- Side joint of a scissor jack: it passes the pull of the lifting screw into four arm walls.
- From its centre, the screw runs along one axis: a plain 12 mm shank that must turn freely. Collars and bearing come on over its 12 mm thread.
- A thrust bearing, 26 mm across, presses on one face with 18.9 kN; 1.5 times that in overload. A small collar pushes on the opposite face, lightly until the jack is shut.
- Across the screw, arm walls with 12.3 mm holes lie 14.9 to 17.4 mm and 17.7 to 20.2 mm from the centre, on both sides. They swing 73° over the stroke.
- Their holes are open at the end by more than 12 mm while the joint is put together, and closed to 9 mm afterwards. The walls must then not spread off.
- Greased once; 200,000 a year.

The load enters at the middle and leaves at both ends, so this is a short beam with a journal at each end. Cold forging 23MnB4 gives block and journals in one blow-formed blank, with only the cross bore to drill.

The block is 29.2 mm long between the arms, 18 mm along the screw and 23 mm high. That leaves over 5 mm of steel above and below the 12.3 mm bore. A flat band on each face seats the bearing and the collar.

The journals are 12 mm thick. The two walls on each carry 4.7 kN apiece along the screw, 1.55 and 4.35 mm from the block: 28 N m / 170 mm³ = 165 MPa.

They leave the die straight, so the arms can be fitted. Then their ends are flared to 14.6 mm, 0.3 mm outside the outer wall, which keeps the walls on and free to turn. A phosphate coat holds the grease.

The model, in CadQuery:

```python
"""Plain trunnion."""

import cadquery as cq

SHEET = 2.5
PLAY = 0.3
WAIST_Y = 32
BLOCK_L, BLOCK_Y, BLOCK_H, BLOCK_R, BLOCK_END_D, BLOCK_END_R = 18, 14.6, 23, 4, 26, 4
JOURNAL_D, FLARE_D, FLARE_H, FLARE_DOME = 12, 14.6, 2.4, 0.5
BORE_D = 12.3
UPPER_Y = BLOCK_Y + PLAY + SHEET
EAR_Y = UPPER_Y + PLAY + SHEET


def trunnion():
    """The forged block with its journals along y, their ends flared over the jaws."""
    neck = EAR_Y + PLAY
    rim, crown = (FLARE_D / 2, neck + FLARE_H), (0, neck + FLARE_H + FLARE_DOME)
    # a point halfway out on the domed end
    dome_r = (rim[0] ** 2 + FLARE_DOME**2) / (2 * FLARE_DOME)
    mid_x = rim[0] / 2
    mid_y = crown[1] - dome_r + (dome_r**2 - mid_x**2) ** 0.5

    body = (
        cq.Workplane("XY")
        .moveTo(0, -crown[1])
        .threePointArc((mid_x, -mid_y), (rim[0], -rim[1]))
        .lineTo(JOURNAL_D / 2, -neck)
        .lineTo(JOURNAL_D / 2, -BLOCK_Y)
        .lineTo(BLOCK_END_D / 2 - BLOCK_END_R, -BLOCK_Y)
        .tangentArcPoint((BLOCK_END_R, BLOCK_END_R))
        .lineTo(BLOCK_END_D / 2, BLOCK_Y - BLOCK_END_R)
        .tangentArcPoint((-BLOCK_END_R, BLOCK_END_R))
        .lineTo(JOURNAL_D / 2, BLOCK_Y)
        .lineTo(JOURNAL_D / 2, neck)
        .lineTo(*rim)
        .threePointArc((mid_x, mid_y), crown)
        .close()
        .revolve(360, (0, 0, 0), (0, 1, 0))
    )
    envelope = (
        cq.Workplane("XZ")
        .rect(BLOCK_H, BLOCK_L)
        .extrude(WAIST_Y, both=True)
        .edges("|Y")
        .fillet(BLOCK_R)
    )
    return body.intersect(envelope)


block = trunnion()
bore = cq.Workplane("XY").circle(BORE_D / 2).extrude(BLOCK_L, both=True)
plain = block.cut(bore)

result = plain
```
